This gear links two others in a servo while running loose on the output shaft's 1.485 mm stem, and it also hands a 30 N push on that shaft down to a bronze bush. With heights from the bush's thrust face, the shaft's 2.1 mm foot stands at 3.5 mm, and the bush's face lies in a cup 2.2 mm across and 0.3 mm deep. On one parallel axis, 4.35 mm away, are the driving pinion (15 teeth, 1.1 to 2.1 mm), the wheel to be driven (41 teeth, 2.3 to 3.4 mm), and a wheel 6.33 mm across that passes at 0.5 to 1.1 mm; all teeth are module 0.15. Torque reaches 19.5 mN m at stall and speed 1,640 rpm. The shop's hobs start at module 0.3 and its reamers at 2 mm, for 10,000 gears a year.

Both meshes share one centre distance, 58 half-modules, so the tooth counts follow: 58 − 15 = 43 on the wheel and 58 − 41 = 17 on the pinion.

The gear is moulded in 16MnCr5 with both sets of teeth and the bore in one piece, since module 0.15 is beyond the hobs. It is then ground to length, broached and case-hardened. The 1.53 mm bore leaves 0.045 mm on the stem for what hardening moves.

Length matters here because the gear is a thrust column. It is 3.4 mm long, with 0.05 mm of play at each end. The 17-tooth pinion runs right to the top and meets the shaft's foot. At the bottom a hub 2.05 mm across stands in the cup; its end has 1.15 mm² of contact, so 30 N gives 26 MPa. The hub also clears the passing wheel by 0.16 mm.

The wheel is 0.7 mm thick for a tooth load of 19.5 / 3.2 = 6 N.

The part in CadQuery (millimetres):

```python
"""Gear 3. It runs on the output gear's stem, and its hub hands a push on the spline down to the bush.

Z counts up from the base of the servo; the bush's thrust face lies at z = 13.55 (CUP_FLOOR)."""

import math
import cadquery as cq

DECK = 13.2
MAIN_X, FIRST_X, MOTOR_X = 4.35, 8.3, 12.05


class Stage:
    def __init__(self, module, pinion, wheel, centres, bottom, face):
        self.module, self.pinion, self.wheel = module, pinion, wheel
        self.centres, self.bottom, self.face = centres, bottom, face


STAGES = [
    Stage(0.15, 12, 38, MOTOR_X - FIRST_X, 13.35, 0.5),
    Stage(0.15, 12, 40, FIRST_X - MAIN_X, 14.05, 0.6),
    Stage(0.15, 15, 43, MAIN_X, 14.9, 0.7),
    Stage(0.15, 17, 41, MAIN_X, 15.85, 1.1),
    Stage(0.2, 13, 30, MAIN_X, 17.2, 1.8),
]
PRESSURE_ANGLE, ADDENDUM, DEDENDUM, THINNING = 20, 1, 1.35, 0.01
SHIFT = 0.25  # of the pinions: no undercut, and tips about 0.4 module wide for hardening
END_PLAY = 0.05
BORE_PLAY = 0.04
HUB_WALL, BORE_CHAMFER = 0.28, 0.06
BUSH_BORE = 1.5
BUSH_PLAY = 0.015
BUSH_TOP = DECK + 0.65
CUP_FLOOR = BUSH_TOP - 0.3
STEM_D = BUSH_BORE - BUSH_PLAY


def level(z):
    return cq.Workplane("XY", origin=(0, 0, z))


def polar(radius, degrees):
    return radius * math.cos(math.radians(degrees)), radius * math.sin(math.radians(degrees))


def wheel_top(stage):
    return stage.bottom + stage.face


def wheel_shift(stage):
    """The profile shift that makes up the stage's centre distance."""
    return stage.centres / stage.module - (stage.pinion + stage.wheel) / 2 - SHIFT


def running_bore(shaft_d):
    """The size of a gear's bore on that shaft, in whole hundredths."""
    return round(shaft_d + BORE_PLAY, 2)


def gear_outline(plane, module, teeth, shift):
    """Involute teeth with round roots; the first stands on +X."""
    pressure = math.radians(PRESSURE_ANGLE)
    pitch_r = module * teeth / 2
    base_r, tip_r, root_r = pitch_r * math.cos(pressure), pitch_r + module * (ADDENDUM + shift), pitch_r - module * (DEDENDUM - shift)
    foot_r = root_r + module / 4
    flank_r = max(base_r, foot_r)
    thickness = module * (math.pi / 2 + 2 * shift * math.tan(pressure)) - THINNING

    def half(radius):
        roll = math.acos(min(base_r / radius, 1))
        return math.degrees(thickness / (2 * pitch_r) + math.tan(pressure) - pressure - math.tan(roll) + roll)

    middle_r, step = (flank_r + tip_r) / 2, 360 / teeth
    outline = plane.moveTo(*polar(foot_r, -half(foot_r)))
    for at in (k * step for k in range(teeth)):
        if flank_r > foot_r:
            outline = outline.lineTo(*polar(flank_r, at - half(flank_r)))
        outline = (
            outline.threePointArc(polar(middle_r, at - half(middle_r)), polar(tip_r, at - half(tip_r)))
            .lineTo(*polar(tip_r, at + half(tip_r)))
            .threePointArc(polar(middle_r, at + half(middle_r)), polar(flank_r, at + half(flank_r)))
        )
        if flank_r > foot_r:
            outline = outline.lineTo(*polar(foot_r, at + half(foot_r)))
        outline = outline.threePointArc(polar(root_r, at + step / 2), polar(foot_r, at + step - half(foot_r)))
    return outline.close()


def gear_bore(d, foot, top):
    """A running bore with a lead-in at each end."""
    mouth, bore = d / 2 + BORE_CHAMFER, d / 2
    return (
        cq.Workplane("XZ")
        .polyline([(0, foot), (mouth, foot), (bore, foot + BORE_CHAMFER), (bore, top - BORE_CHAMFER), (mouth, top), (0, top)])
        .close()
        .revolve(360, (0, 0, 0), (0, 1, 0))
    )


number = 3
shaft_d = STEM_D
foot = CUP_FLOOR + END_PLAY
top = wheel_top(STAGES[3]) + END_PLAY

driven, driving = STAGES[number - 1], STAGES[number]
hub_r = shaft_d / 2 + HUB_WALL

wheel = gear_outline(level(driven.bottom), driven.module, driven.wheel, wheel_shift(driven)).extrude(driven.face)
pinion = gear_outline(level(wheel_top(driven)), driving.module, driving.pinion, SHIFT).extrude(top - wheel_top(driven))
hub = level(foot).circle(hub_r).extrude(top - foot)

result = wheel.union(pinion).union(hub).cut(gear_bore(running_bore(shaft_d), foot, top))
```
